- A parking brake on a hand-pushed inspection scanner is worked by a flat lever. This part is what the finger pushes.
- The lever is 2.5 mm thick and has a 4 mm round hole, 28 mm from its pivot.
- Behind the lever there is only 0.2 mm to the carriage, and the lever sweeps 90° across it. Nothing may stand out at the back.
- In front of the lever there is free space.
- Push: 30 N sideways, in wet gloves.
- It must not come loose, and is never taken off.
- Needed: 200 a year.

With 0.2 mm behind the lever there is no room for a nut or a riveted head, so the knob is pressed in from the front. It is turned in one piece from 303 stainless bar, which machines freely and stands the water.

The knurled shank measures 4.06 mm over its crests, 0.06 mm more than the hole. It is 2.4 mm long, so it ends 0.1 mm inside the lever's back face. A 0.3 mm chamfer starts it in the hole.

A collar 7 mm across seats on the lever and carries the head 6 mm out. The head is 14 mm across and 4 mm thick, with its outer edge broken by 0.5 mm.

A push of 30 N at the middle of the head acts 8 mm from the lever: 240 N mm on a 4 mm shank is 38 MPa, well inside what 303 takes.

The model, in FreeCAD:

```python
"""Brake knob."""

import FreeCAD as App
import Part
from FreeCAD import Vector

LEAD_IN = 0.3  # chamfer on bores, pins and spigots
EDGE = 0.5  # chamfer on handled edges
PRESS = 0.06  # the shank is over its knurl's crests so much larger than its reamed hole; the fine knurl is drawn smooth
BRAKE_LEVER_T = 2.5
BRAKE_KNOB_SHANK = 4
KNOB_HEAD = (14, 4)
KNOB_COLLAR = (7, 6)


def stepped(start, *steps):
    """Turned piece: (diameter, length) after (diameter, length) from z = start upward."""
    pieces, z = [], start
    for d, length in steps:
        pieces.append(Part.makeCylinder(d / 2, length, Vector(0, 0, z)))
        z += length
    return pieces[0].multiFuse(pieces[1:]).removeSplitter()


def rim(shape, d, z):
    """The round edge of that diameter at that height."""
    return [e for e in shape.Edges if isinstance(e.Curve, Part.Circle) and abs(2 * e.Curve.Radius - d) < 1e-3 and abs(e.Curve.Center.z - z) < 1e-3]


shank, top = (BRAKE_KNOB_SHANK + PRESS, BRAKE_LEVER_T - 0.1), KNOB_COLLAR[1] + KNOB_HEAD[1]
knob = stepped(-shank[1], shank, KNOB_COLLAR, KNOB_HEAD)
knob = knob.makeChamfer(LEAD_IN, rim(knob, shank[0], -shank[1]))
knob = knob.makeChamfer(EDGE, rim(knob, KNOB_HEAD[0], top))

result = knob
Part.show(result)
```
